A rubber wiper, 1 mm thick, closes each end of a linear guide. It needs a cover on its outer face that keeps it flat and guards it from chips.

Work from the centre line at track height. The rail passing through is 12 mm wide, with its top at z = 2.5. The plastic cap behind the wiper is 31.2 mm wide and spans z = -2.5 to 4.75. Its two pads, outside y = ±11.7 and above z = 1.4, stand level with the wiper and take the clamping load. M1.6 cap screws at y = ±13.4, z = 3.1 pass through everything into the guide block. The guide sits in a channel of the table, 31.66 mm wide with its roof at z = 5, and the two travel together. The cover must never touch the rail. Expect some grease and moisture. We use two per slide, 3,000 a year.

A flat cover is enough, since the cap's pads already set the distance. I cut it by laser from 0.5 mm stainless 304, which needs no coating against damp, and tumble it to take off the burr that could mark the wiper.

The outline follows the cap, 31.2 mm wide and up to z = 4.75, so it stays inside the channel and backs the rubber right to its edge. Round the rail I leave 0.5 mm. That keeps metal off the ground tracks, while the rubber is supported close to its lip.

This gap leaves a bridge 1.75 mm high over the rail and legs 9.1 mm wide beside it. The bridge is slender, but it only holds the wiper flat. The two screw holes are 1.8 mm, which gives 0.1 mm all round the M1.6 screws.

CAD program (FreeCAD, mm):

```python
"""Wiper plate."""

import FreeCAD as App
import Part
from FreeCAD import Vector

SIDES = (-1, 1)
RAIL_W = 12
RAIL_H = 7
TRACK_Z = 4.5
BLOCK_DOWN = 2.5
CAP_SCREW_Y, CAP_SCREW_Z, CAP_SCREW_CLEAR = 13.4, 3.1, 1.8
CAP_W = 31.2
CAP_UP = 4.75
WIPER_PLATE_T = 0.5
WIPER_PLATE_GAP = 0.5


def both_sides(half):
    """An outline from its right half, given from the bottom up."""
    return half + [(-y, z) for y, z in reversed(half)]


def outline(corners):
    """A face through corners (y, z)."""
    points = [Vector(0, y, z) for y, z in corners]
    return Part.Face(Part.makePolygon(points + points[:1]))


def saddle(gap):
    """The face of a piece that rides over the rail with that gap."""
    wall, roof = RAIL_W / 2 + gap, RAIL_H - TRACK_Z + gap
    return outline(both_sides([(wall, roof), (wall, -BLOCK_DOWN), (CAP_W / 2, -BLOCK_DOWN), (CAP_W / 2, CAP_UP)]))


plate = saddle(WIPER_PLATE_GAP).extrude(Vector(WIPER_PLATE_T, 0, 0))
for s in SIDES:
    plate = plate.cut(Part.makeCylinder(
        CAP_SCREW_CLEAR / 2, WIPER_PLATE_T + 2, Vector(-1, s * CAP_SCREW_Y, CAP_SCREW_Z), Vector(1, 0, 0)))

result = plate
Part.show(result)
```
